A fitter must see through a relay's roof whether its contacts have moved. This part turns the contact carrier's small motion into a visible one.

Sizes are from the pivot axis and the centreline, seen from the rear.

- Base: two cradles with 0.9 mm bores, open upward, 8.35 to 9.3 mm either side.
- Carrier: a central round finger, 1 mm thick and 0.8 mm wide, 0.9 mm behind the axis at rest. Switching moves it 0.63 mm back and from 8 to 7.7 mm up.
- Window: 2.6 to 9.2 mm right, 1.4 to 4.7 mm behind the axis. The roof's underside is 29.6 mm up; bosses beside the window hang down to 28.7 mm.
- Room: case wall 1.1 mm in front; the base's deck 0.8 mm below; live posts 0.95 mm behind, up to 4.3 mm high, with rivet ends that stand out to 0.65 mm behind, 1.8 to 3.8 mm up. A central partition, 12.6 mm wide at the axis and 9.6 mm above, ends 5.9 mm up. The button's housing lies left of −0.5 mm, above 26.4 mm.
- The switched carrier's front is 2 mm behind the axis, 13 to 19 mm up. Its three 0.8 mm fences, on the centreline and 4.4 mm either side, run on up to 25.8 mm, where they are 2.8 mm behind; the outer two also run down to 7.1 mm.
- Flame class V-0; 2,000,000 a year.

A travel of 0.63 mm is too little to read through a window, so the flag is a lever. The finger ends up 7.7 mm above the pivot and the tip stands 27.9 mm above it: 0.63 × 27.9 / 7.7 = 2.3 mm. The eye has 0.1 mm of play, which can cost 0.36 mm of that.

The tip is also 2.3 mm deep. At rest it ends 0.05 mm short of the window; switched, it fills about two thirds of the 3.3 mm opening.

Two legs straddle the partition and join in a crossbar above it. From there a single stem rises just right of centre, 0.4 mm clear of the button's housing. It is thin front to back, because it swings toward the carrier.

The eye's front and rear walls are at different heights, so a mould that opens front to back forms it without a slide. A small floor under the finger keeps the 0.8 mm pins from lifting out of their open cradles.

Orange V-0 polyamide is easy to see and insulates beside the live posts.

CAD program (OpenSCAD, mm):

```openscad
// Flag. The origin is on the pivot axis, at the centreline; -z is up, toward the window, and +y is the rear.

$fn = 96;

PLAY = 0.1;
FINGER_D = 1;
LEG_X = [6.4, 7.9];
KNUCKLE_D = 1.5;
PIVOT_D = 0.8;
CRADLE_X = [8.35, 9.3];
LEG_FRONT = -0.95;
FLAG_FRONT = -0.7;
FLAG_BACK = 0.1;
BAR_BACK = 0.9;
BAR_Z = [-9.3, -6.9];
BAR_INNER = 4.9;
STEM_X = [-0.1, 1.7];
TIP_X = 8.4;
TIP_Z = [-28.2, -27.5];
EYE_X = 0.95;
EYE_Y = 0.4;
EYE_Z = [-8.9, -7.9];
TIP_Y = [LEG_FRONT, 1.35];  // the tip is as deep as its travel
TIP_FLARE = 1.5;            // its flare ends short of the carrier's middle fence
eps = 0.01;

inner = LEG_X[0];
outer = LEG_X[1];
low = BAR_Z[0];
high = BAR_Z[1];
left = STEM_X[0];
right = STEM_X[1];
plate = [FLAG_FRONT, FLAG_BACK];
eye = EYE_Y + FINGER_D + PLAY;  // eye for the carrier's finger

function about(middle, size) = [middle - size / 2, middle + size / 2];

// A symmetric outline from its right half.
function both_sides(half) =
    concat(half, [for (i = [len(half) - 1 : -1 : 0]) [-half[i][0], half[i][1]]]);

// A block between two limits on each axis.
module slab(xs, ys, zs) {
    translate([xs[0], ys[0], zs[0]])
        cube([xs[1] - xs[0], ys[1] - ys[0], zs[1] - zs[0]]);
}

// An outline of (y, z) extruded along X.
module prism_x(points, span) {
    translate([span[0], 0, 0])
        rotate([90, 0, 90])
            linear_extrude(height = span[1] - span[0])
                polygon(points);
}

// An outline of (x, z) extruded along Y.
module prism_y(points, span) {
    translate([0, span[0], 0])
        rotate([90, 0, 0])
            mirror([0, 0, 1])
                linear_extrude(height = span[1] - span[0])
                    polygon(points);
}

// A round pin on the X axis.
module rod(d, span) {
    translate([span[0], 0, 0])
        rotate([90, 0, 90])
            cylinder(d = d, h = span[1] - span[0]);
}

module leg() {
    prism_y([[inner, 0], [outer, 0], [outer, high], [BAR_INNER, high], [inner, -1.2]],
            [LEG_FRONT, FLAG_BACK]);
    prism_x([[LEG_FRONT, high], [FLAG_FRONT + eps, high],
             [FLAG_FRONT + eps, high - 0.5], [FLAG_FRONT, high - 0.5]],
            [BAR_INNER, outer]);
    rod(KNUCKLE_D, [inner, outer]);
    rod(PIVOT_D, [outer - eps, CRADLE_X[1] - 0.2]);
}

module stem() {
    prism_y([[left - 2, low], [left, low - 0.8], [left, TIP_Z[0]],
             [right + 0.8, TIP_Z[0]], [right + 0.8, TIP_Z[1]],
             [right, TIP_Z[1] + 0.8], [right, low - 0.8], [right + 0.9, low]],
            plate);
    slab([left, TIP_X], TIP_Y, TIP_Z);
    prism_x([[TIP_Y[0], TIP_Z[1]], [TIP_Y[1], TIP_Z[1]],
             [FLAG_BACK, TIP_Z[1] + TIP_FLARE], [FLAG_FRONT, TIP_Z[1] + TIP_FLARE]],
            STEM_X);
}

module flag() {
    difference() {
        union() {
            prism_y(both_sides([[outer - 0.5, low], [outer, low + 0.5], [outer, high]]),
                    [FLAG_FRONT, BAR_BACK]);
            for (m = [0, 1])
                mirror([m, 0, 0])
                    leg();
            stem();
            slab(about(0, 2 * EYE_X + 1.6), [BAR_BACK - eps, eye + 0.7], BAR_Z);
        }
        slab([-EYE_X, EYE_X], [EYE_Y, eye + 0.7 + eps], [low - eps, high + eps]);
        slab([-EYE_X, EYE_X], [FLAG_FRONT - eps, EYE_Y + eps], EYE_Z);
    }
    slab([-EYE_X - eps, EYE_X + eps], [eye, eye + 0.7], EYE_Z);
    // the floor under the carrier's finger keeps the flag in the cradles
    slab(about(0, 2 * EYE_X + 1.6), [-0.3, eye + 0.7], [high - 0.3, high + 0.5]);
}

flag();
```
